- What it does: covers a box of hot braking resistors on a cabinet's roof, and comes off for service.
- Datum: middle of the box's floor, z = 0 at the underside.
- The box is a floor with two slotted upright ends, outer faces at y = ±116.5, 282.4 mm wide and 58 mm high. The ends' upper corners are cut at 45°.
- M4 nuts sit in tabs along those slopes. The tabs' outer faces, where the threads open, lie at x = ±129.4, z = 46.4, y = ±103, facing outward at 45°.
- Air must pass freely through the slotted ends.
- The resistors reach z = 22. Wires loop above them at the +x end.
- It needs its own M4 earth stud.
- People may lean on it. 400 a year.

The ends already close the box at front and back, so the lid is a single folded strip: side, slope, top, slope, side. Four 45° bends in 1.52 mm DC01 make it, with no welding. Laser cutting gives the outline and holes first.

It is 286 mm wide outside, which leaves 0.3 mm each side over the box, and 233 mm long, flush with the ends so that no slot is covered. At 60 mm high it keeps about 37 mm of air above the resistors.

The slopes are 25 mm wide and high. They stiffen the top against a leaning hand, and they carry the four screws where a driver reaches them from above and outside, even with something standing beside the cabinet. The earth stud is pressed into the top near the +x end, where the wires come up.

The part in CadQuery (millimetres):

```python
"""Roof lid."""

import math
import cadquery as cq

SIDES = (-1, 1)
THIN = 1.52
CLEAR = {3: 3.4, 4: 4.5, 5: 5.5, 6: 6.6, 8: 9, 10: 11}

ROOF_BOX_W, ROOF_BOX_D, ROOF_BOX_H, ROOF_BOX_CHAMFER = 286, 233, 60, 25
ROOF_SLOPES = [cq.Plane((s * (ROOF_BOX_W - ROOF_BOX_CHAMFER) / 2, 0, ROOF_BOX_H - ROOF_BOX_CHAMFER / 2), (0, 1, 0), (s, 0, 1)) for s in SIDES]
EARTH_STUD_AT = (95, -50)


def roof_block(w, h, c, radius):
    """A solid block with sloped shoulders and rounded bends."""
    return (
        cq.Workplane("XY")
        .box(w, ROOF_BOX_D, h, centered=(True, True, False))
        .edges("|Y and >Z").chamfer(c)
        .edges("|Y and (not <Z)").fillet(radius)
    )


inside = roof_block(ROOF_BOX_W - 2 * THIN, ROOF_BOX_H - THIN, ROOF_BOX_CHAMFER - (2 - math.sqrt(2)) * THIN, THIN)
lid = roof_block(ROOF_BOX_W, ROOF_BOX_H, ROOF_BOX_CHAMFER, 2 * THIN).cut(inside)

# lid screws
for slope in ROOF_SLOPES:
    lid = (
        lid.copyWorkplane(cq.Workplane(slope))
        .rarray(ROOF_BOX_D - 27, 1, 2, 1)
        .hole(CLEAR[4], 2 * THIN)
    )

# earth stud
lid = (
    lid.copyWorkplane(cq.Workplane("XY", origin=(0, 0, ROOF_BOX_H)))
    .pushPoints([EARTH_STUD_AT])
    .hole(4, 2 * THIN)
)

result = lid
```
